Fixed foot of a robot arm that turns on a reducer on top. Heights from floor, radii from its axis, angles from the front, anticlockwise from above.

- Floor: M20 anchors at radius 320, ±7° about 0, 120 and 240°; 16 mm pins at 120 and 240°.
- Reducer at height 415: pilot 100, twelve M16 on 164 mm from below; 10 mm pin at radius 64, 0°; 8 mm oil drain at radius 102, -30°.
- Stop pawl, 44 wide: radial 24 mm pin at 35°, radius 157, height 112, leaning 3.3°; swings ±10.5° between buffers 120 x 40 x 40, 226 from its pin, taking 223 kN each.
- Zeroing pin: 78°, radius 192, tip 392.
- Connector box: four M8, 50 x 80, centred 372 behind at height 45.
- Drum, inside radius 260: M6 42 high at 93, 115, 160, 200, 260, 287°.
- Cable clamp: M6 at 128°, radii 182 and 234. Its 38 mm bundle of cables loops round between stop and drum.
- Earth screw for the cabinet's bonding conductor: M8 at 140°, radius 285.
- Tilt 11,000 N m; 1,000 a year.

The shape is a wide foot, a hollow stem and a heavy stop bracket in one piece, so I sand cast it in ductile iron.

The 28 mm foot has three lobes that reach 356 mm, one round each anchor pair. Tilt loads a pair with 11,000 / 0.48 = 23 kN. A recess 8 mm deep relieves the sole, which so bears on its rim.

The stem tapers upward with walls of 14 to 15 mm. Near its top, 276 mm across, the full tilt gives about 15 MPa. It is open below, so the M16 screws go in from inside, through a 28 mm flange.

A saddle grows out of the stem over 100° and up to 386 mm. Its trough walls stand directly behind the buffers, so their M6 screws take no blow. Its top carries the zeroing pin.

A low collar locates the drum sheets, and a tongue at the back carries the box. Sole, reducer seat and clamp seat are milled; most other faces stay as cast and painted.

The model, in CadQuery:

```python
"""Base."""

import math
import cadquery as cq

DRAFT = 1.5
STOCK = 4  # on machined faces of the castings
FOOT_R, FOOT_LOBE, FOOT_H = 356, 125, 28  # reach of the three lobes, their radius, thickness
DRUM_D = 524
DRUM_T = 2
SIDE_ARC = (87, 179.9)
BACK_ARC = (180.1, 293)
PLATE_Z = 480
OUTPUT_L = 65  # seat to the carrier's face
BASE_TOP = PLATE_Z - OUTPUT_L
STOP_ANGLE = 35
PAWL_X, PAWL_Z, PAWL_LEAN = 157, 112, 3.3
PAWL_L = 300
PAWL_W = 44
PAWL_SWING = 10.5
TROUGH = 6  # the floor beside the pawl's pivot lies so much deeper
PAD_L = 120
PAD_T = 40
PAD_AT = 226
RIB_R, RIB_ARC, RIB_TOP = 210, 100, 386
BOX_X = -372
BOX_Z = 45
LOOP_R = 212


def up(z):
    return cq.Location((0, 0, z))


def down(z):
    return cq.Location((0, 0, z), (1, 0, 0), 180)


def about_z(angle):
    return cq.Location((0, 0, 0), (0, 0, 1), angle)


def facing_fore(x, z):
    """A frame at (x, 0, z) whose z points along +x, and whose x points up."""
    return cq.Location(cq.Plane((x, 0, z), (0, 0, 1), (1, 0, 0)))


def polar(r, angle):
    return r * math.cos(math.radians(angle)), r * math.sin(math.radians(angle))


def circle_of(count, d, first=0):
    return [polar(d / 2, first + 360 * k / count) for k in range(count)]


def corners(x, y):
    return [(-x, -y), (x, -y), (x, y), (-x, y)]


PITCH = {6: 1, 8: 1.25, 10: 1.5}
CLEAR = {16: 17.5}
LEAD = 0.5  # lead-in chamfer of seats and shaft ends
HSS_POINT = 0.3  # of a 118 degree drill, in diameters

NOTCH_PIN = (6, 12)  # diameter and length
NOTCH_AT, NOTCH_PROUD = polar(-192, -102), 6  # where axis 1's gauge drops into its notch
CARRIER_PILOT = 100
CARRIER_BOLTS = circle_of(12, 164, 15)
CARRIER_DOWEL = [(64, 0)]
CARRIER_PIN_IN = 12  # how deep the pin that clocks a carrier sits in base or link
FLANGE_T = 28  # of base and link under the carrier's bolts
ANCHORS = [polar(320, lobe + side) for lobe in (0, 120, 240) for side in (-7, 7)]
BOX_BOLTS = corners(25, 40)
BASE_CLAMP = about_z(128) * cq.Location((LOOP_R - 4, 0, FOOT_H))
CLAMP_BOLTS = [(-26, 0), (26, 0)]
DRUM_SCREW_Z = FOOT_H + 14
DRUM_SCREWS = (115, 160, 200, 260, SIDE_ARC[0] + 6, BACK_ARC[1] - 6)  # angles

PAWL_PIVOT = cq.Location((PAWL_X, 0, PAWL_Z), (0, 1, 0), -PAWL_LEAN) * facing_fore(0, 0)
PAWL_SEAT = about_z(STOP_ANGLE) * PAWL_PIVOT
PAWL_PIN_IN = 34
PADS = [
    PAWL_SEAT
    * about_z(way * PAWL_SWING)
    * cq.Location((PAD_AT, way * (PAWL_W + PAD_T) / 2, -TROUGH))
    * about_z(90 - 90 * way)
    for way in (-1, 1)
]
PAD_BOLTS = [(-40, PAD_T / 2 - 8), (40, PAD_T / 2 - 8)]
DRAIN = about_z(-30)
DRAIN_R = 102
DRAIN_PORT = DRAIN * facing_fore(136.5, BASE_TOP - 15)


def turn(points, place=up(0)):
    """Revolves a closed outline of points (radius, z) about the place's z."""
    body = cq.Workplane("XZ").polyline(points).close().revolve(360, (0, 0), (0, 1))
    return cq.Workplane(obj=body.val().moved(place))


def drills(face, spots, d, depth, kind="plain", seat=(), fine=0, point=0.18):
    """Cutters of like holes that go into a face.

    kind: "plain" and "tapped through" come out; "drilled", "tapped" and "reamed" are blind.
    seat: counterbore or spot face above the face: diameter, height.
    fine: pitch, if it is not the coarse one.
    point: of a 140 degree drill, in diameters.
    """
    r = d / 2
    if seat:
        top = seat[1] + 0.5
        outline = [(0, top), (seat[0] / 2, top), (seat[0] / 2, 0), (r, 0)]
    else:
        outline = [(0, 0.5), (r, 0.5)]
    if kind in ("plain", "tapped through"):
        outline += [(r, -depth - 0.5), (0, -depth - 0.5)]
    else:
        # Diameter and full depth of the drilled hole
        pilot, deep = d, depth
        if kind == "reamed":
            pilot, deep = d - 0.2, depth + 0.55
        elif kind == "tapped":
            pitch = fine or PITCH[d]
            pilot, deep = round(d - pitch + 0.01, 1), depth + 2.5 * pitch
        if pilot < d:
            outline += [(r, -depth), (pilot / 2, -depth)]
        outline += [(pilot / 2, -deep), (0, -deep - point * pilot)]
    drill = turn(outline).val()
    return [drill.moved(face * cq.Location((x, y, 0))) for x, y in spots]


def stop_ribs():
    """A saddle on the stem, whose trough backs the two buffers, and the pad for the pawl's pivot in it."""
    ribs = (
        cq.Workplane("XY", origin=(0, 0, 20))
        .moveTo(*polar(RIB_R, STOP_ANGLE - RIB_ARC / 2))
        .threePointArc(polar(RIB_R, STOP_ANGLE), polar(RIB_R, STOP_ANGLE + RIB_ARC / 2))
        .lineTo(*polar(-30, STOP_ANGLE))
        .close()
        .extrude(RIB_TOP - 20, taper=DRAFT)
    )
    back = [
        (about_z(PAWL_SWING) * cq.Location((along, PAWL_W / 2 + PAD_T, 0))).toTuple()[0][:2]
        for along in (PAD_AT - PAD_L / 2 - 4, PAWL_L + 20)
    ]
    side = [(-PAWL_Z, back[0][1] - 8), *back]
    trough = (
        cq.Workplane(cq.Plane(PAWL_SEAT * up(-TROUGH)))
        .polyline([(x, -y) for x, y in side] + side[::-1])
        .close()
        .extrude(100)
    )
    outline = [(-90, -34), (24, -30), (24, 30), (-90, 34)]
    pad = (
        cq.Workplane(cq.Plane(PAWL_SEAT * up(-20)))
        .polyline(outline)
        .close()
        .offset2D(20 * math.tan(math.radians(5)), "intersection")
        .workplane(offset=20)
        .polyline(outline)
        .close()
        .loft()
    )
    return ribs.cut(trough).union(pad)


def base_outside():
    centre = FOOT_R - FOOT_LOBE
    waist = FOOT_LOBE + centre * (math.sqrt(3) - 1)
    seat = DRUM_D / 2 - DRUM_T

    def lobe_end(lobe, side):
        (x, y), (dx, dy) = polar(centre, lobe), polar(FOOT_LOBE, lobe + side)
        return x + dx, y + dy

    foot = cq.Workplane("XY", origin=(0, 0, -STOCK)).moveTo(*lobe_end(0, -30))
    for lobe in (0, 120, 240):
        foot = foot.threePointArc(polar(FOOT_R, lobe), lobe_end(lobe, 30))
        foot = foot.threePointArc(polar(waist, lobe + 60), lobe_end(lobe + 120, -30))
    base = foot.close().extrude(FOOT_H + STOCK, taper=2).faces(">Z").edges().fillet(6)

    # The stem under reducer 1, and the collar that the drum stands round
    base = base.union(
        turn([(0, 20), (168, 20), (168, FOOT_H), (160, FOOT_H + 10), (135, BASE_TOP + STOCK), (0, BASE_TOP + STOCK)])
    )
    base = base.union(
        turn([(seat - 12, 20), (seat + 0.2, 20), (seat - 0.6, FOOT_H + 26), (seat - 11, FOOT_H + 26)])
    )
    base = (
        base.edges("%CIRCLE")
        .filter(lambda edge: abs(edge.Center().z - FOOT_H) < 0.1 and seat - 13 < edge.radius() < seat - 10)
        .fillet(24)  # the cable loop rolls in this cove
    )
    base = base.union(stop_ribs())

    # The tongue under the connector box
    tongue = (
        cq.Workplane("XY", origin=(BOX_X + 26, 0, -STOCK))
        .rect(150 - 2 * 20, 130 - 2 * 20)
        .offset2D(20)
        .extrude(BOX_Z + STOCK, taper=2)
    )
    return base.union(tongue)


def base_core():
    roof = BASE_TOP - FLANGE_T - 3
    # It also relieves the sole, which so bears on its rim
    core = turn(
        [
            (0, -50),
            (241, -50),
            (246, -STOCK),
            (238, 8),
            (148, 8),
            (123, roof - 12),
            (111, roof),
            (45, roof),
            (43, BASE_TOP + 50),
            (0, BASE_TOP + 50),
        ]
    )
    return core.cut(turn([(0, 0), (40, 0), (24, -PAWL_PIN_IN), (0, -PAWL_PIN_IN)], PAWL_SEAT))


base = base_outside().cut(base_core())

# Sole and tongue
base = base.cut(cq.Workplane("XY").rect(900, 800).extrude(-STOCK - 1))
# Carrier face
base = base.cut(cq.Workplane("XY", origin=(0, 0, BASE_TOP)).circle(140).extrude(STOCK + 1))
# Clamp seat
base = base.cut(cq.Workplane(cq.Plane(BASE_CLAMP)).center(20, 0).slot2D(22 + 38, 38, 90).extrude(24))
# Carrier pilot, with a lead-in
pilot_r = CARRIER_PILOT / 2
base = base.cut(
    turn([(0, 0), (pilot_r, 0), (pilot_r, 8 - LEAD), (pilot_r + LEAD + 1, 9), (0, 9)], up(BASE_TOP - 8))
)

holes = [
    # Anchor bolts
    *drills(up(FOOT_H - 2), ANCHORS, 22, FOOT_H - 2, seat=(44, 3)),
    # Carrier bolts
    *drills(down(BASE_TOP - FLANGE_T), CARRIER_BOLTS, CLEAR[16], FLANGE_T, seat=(28, 4)),
    # Earth screw, for the cabinet's bonding conductor
    *drills(up(FOOT_H - 2), [polar(285, 140)], 8, 18, "tapped", seat=(20, 3)),
    # Pawl pin
    *drills(PAWL_SEAT, [(0, 0)], 24, 37, "reamed"),
    # Notch pin
    *drills(up(RIB_TOP), [NOTCH_AT], NOTCH_PIN[0], NOTCH_PIN[1] - NOTCH_PROUD, "reamed", point=HSS_POINT),
    # Oil way, that a taper plug M10 x 1 closes
    *drills(DRAIN * up(BASE_TOP), [(DRAIN_R, 0)], 8, 15, "drilled"),
    *drills(DRAIN_PORT, [(0, 0)], 10, 10, "tapped", fine=1),
    *drills(DRAIN_PORT, [(0, 0)], 9, 40, "drilled", point=HSS_POINT),
    # Floor's locating pins
    *drills(up(FOOT_H), [polar(320, 120), polar(320, 240)], 16, FOOT_H + 1, "reamed"),
    # Dowel
    *drills(up(BASE_TOP), CARRIER_DOWEL, 10, CARRIER_PIN_IN, "reamed"),
    # Box
    *drills(cq.Location((BOX_X, 0, BOX_Z)), BOX_BOLTS, 8, 18, "tapped"),
    # Hose clamp
    *drills(BASE_CLAMP, CLAMP_BOLTS, 6, 12, "tapped"),
    # Tooling and drain holes
    *drills(up(FOOT_H), circle_of(4, 430, 20), 8.5, FOOT_H + STOCK),
]
# Buffers
for place in PADS:
    holes += drills(place, PAD_BOLTS, 6, 20, "tapped")
# Drum
for angle in DRUM_SCREWS:
    place = about_z(angle) * facing_fore(DRUM_D / 2 - DRUM_T, DRUM_SCREW_Z)
    holes += drills(place, [(0, 0)], 6, 16, "tapped through")

result = base.cut(cq.Workplane("XY").newObject(holes))
```
